Where the input shaft leaves the neck of a milling head, this piece closes the bearing bore against flood coolant and carries a 40 × 47 × 4 mm lip seal. It also keeps a swivelling collar from rising when its clamp is slack. Taking the neck's top face as datum, the bore is 55 mm across and free for 19 mm down, and six M3 threads, 8 mm deep, lie on a 61 mm circle. The neck is 67 mm across outside. The collar fits round it, and opens to 69.6 mm from 0.5 mm below the datum upward. A ring on the shaft turns 6.5 mm above the datum, at up to 4,000 rpm. Only hand forces lift the collar. Yearly need: 1,000.

There is 6.5 mm of height for a seal, screw heads and a collar stop, so one flat ring does all three. It is turned from C45, drilled and blackened.

The ring is 6 mm thick and 69 mm across. It overlaps the neck by 1 mm all round, and that rim stops the collar after 0.5 mm of rise. A 4 mm spigot centres it in the 55 mm bore and carries an O-ring in a 2 mm groove.

The seal presses in from below, past a lead-in, against a 1.5 mm lip. The lip's opening is 41 mm, so it clears the shaft by 0.5 mm.

Counterbores 3.2 mm deep sink the M3 heads flush below the turning ring and leave 2.8 mm of metal under them. The spigot ends well short of the bearing, so the cap's thickness has no effect on preload.

CAD program (OpenSCAD, mm):

```openscad
// Bearing cap.

$fn = 96;

FIT = 0.03;  // play of spigots and sliding fits, off the shaft
LEAD = 0.3;  // lead-in of seats and spigots, a side
LEAD_L = 1;  // and along
CLEARANCE = 3.4;  // ISO 273, M3
UPPER_OUTSIDE = 55;  // bearing 32006
SEAL_LIP = 1.5;
IN_SEAL_OD = 47;
GLAND_DEEP = 1.2;
GLAND_W = 2;
SPIGOT_L = 4;
CAP_D = 69;
CAP_T = 6;
CAP_PCD = 61;
CAP_CBORE_D = 6;
CAP_CBORE_DEEP = 3.2;
CAP_HOLES = 6;
RING_BORE = 40;
eps = 0.01;

// Half section of a turned piece from [diameter, z] corners.
module half_section(points) {
    polygon([for (p = points) [p[0] / 2, p[1]]]);
}

// Outline of a spigot with its O-ring groove, from the face downward.
function o_ring_spigot(bore, face) =
    let (d = bore - FIT, root = bore - 2 * GLAND_DEEP, land = (SPIGOT_L - GLAND_W) / 2)
    [
        [d, face],
        [d, face - land],
        [root, face - land],
        [root, face - land - GLAND_W],
        [d, face - land - GLAND_W],
        [d, face - SPIGOT_L + LEAD],
        [d - 2 * LEAD, face - SPIGOT_L]
    ];

// Outline of a cover's seal seat, from the spigot's end to the outer face.
function seal_bore(shaft, outside, top) = [
    [outside + 2 * LEAD, -SPIGOT_L],
    [outside, LEAD_L - SPIGOT_L],
    [outside, top - SEAL_LIP],
    [shaft + 1, top - SEAL_LIP],
    [shaft + 1, top]
];

// Counterbored screw hole, down from z = 0.
module counterbore_hole(d, cbore_d, cbore_deep, length) {
    translate([0, 0, -length - eps])
        cylinder(d = d, h = length + 2 * eps);
    translate([0, 0, -cbore_deep])
        cylinder(d = cbore_d, h = cbore_deep + eps);
}

module cap() {
    difference() {
        rotate_extrude()
            half_section(concat(
                o_ring_spigot(UPPER_OUTSIDE, 0),
                seal_bore(RING_BORE, IN_SEAL_OD, CAP_T),
                [[CAP_D, CAP_T], [CAP_D, 0]]
            ));
        for (i = [0 : CAP_HOLES - 1])
            rotate([0, 0, i * 360 / CAP_HOLES])
                translate([CAP_PCD / 2, 0, CAP_T])
                    counterbore_hole(CLEARANCE, CAP_CBORE_D, CAP_CBORE_DEEP, CAP_T);
    }
}

cap();
```
